Two uprights carry a transfer beam across an assembly cell, and this is the upright itself, 200 a year. It joins two horizontal steel end plates, each 110 mm along the beam and 72 mm deep, whose facing sides are 294 mm apart. The beam's screws pass through the plates 92 mm in from their outer edge and need a driver's room. A triangular steel gusset, 56 x 56 mm and 10 mm thick, is welded into the corner between the upright and each plate, on the screws' side. Carriages on the beam push lengthwise with up to 540 N, shared by the two uprights, and each should sway less than 0.1 mm; half of a 32 kg gantry also rests on it.

Sway along the beam settles the thickness. Each upright takes 270 N and is held square at both ends by the gussets; without them the 14 mm end plates would bend between upright and screws, and add about 0.1 mm of sway. A plate 72 mm wide and 20 mm thick has I = 72 x 20³ / 12 = 48,000 mm⁴ and sways 270 x 294³ / (12 x 210,000 x 48,000) = 0.06 mm. At 12 mm thick it would sway 0.26 mm.

The stress is only about 8 MPa, so plain S235 is enough, and it welds to the steel end plates. The part is a laser-cut rectangle, 72 x 294 mm, with no holes.

It uses the plates' full depth, and stands at their outer edge so that the screws stay free. Its length needs no fine tolerance, since the end plates can be faced after welding.

The part in build123d (millimetres):

```python
"""Gantry post, drawn lying flat: its height runs along y, its thickness up from z = 0."""

from functools import cache
from build123d import *

CABINET_TOP = 868
TABLE_T, TOP_PLATE_T = 20, 15
TABLE_TOP = CABINET_TOP + TABLE_T + TOP_PLATE_T
GANTRY_Z0 = 1225


def slab(width, depth, radius=0):
    with BuildSketch() as outline:
        RectangleRounded(width, depth, radius) if radius else Rectangle(width, depth)
    return outline.sketch


POST_PLATE = (110, 72, 14)
POST_T = 20
POST_L = GANTRY_Z0 - TABLE_TOP - 2 * POST_PLATE[2]


@cache
def make_gantry_post():
    with BuildPart() as post:
        extrude(slab(POST_PLATE[1], POST_L), POST_T)
    return post.part


result = make_gantry_post()
```
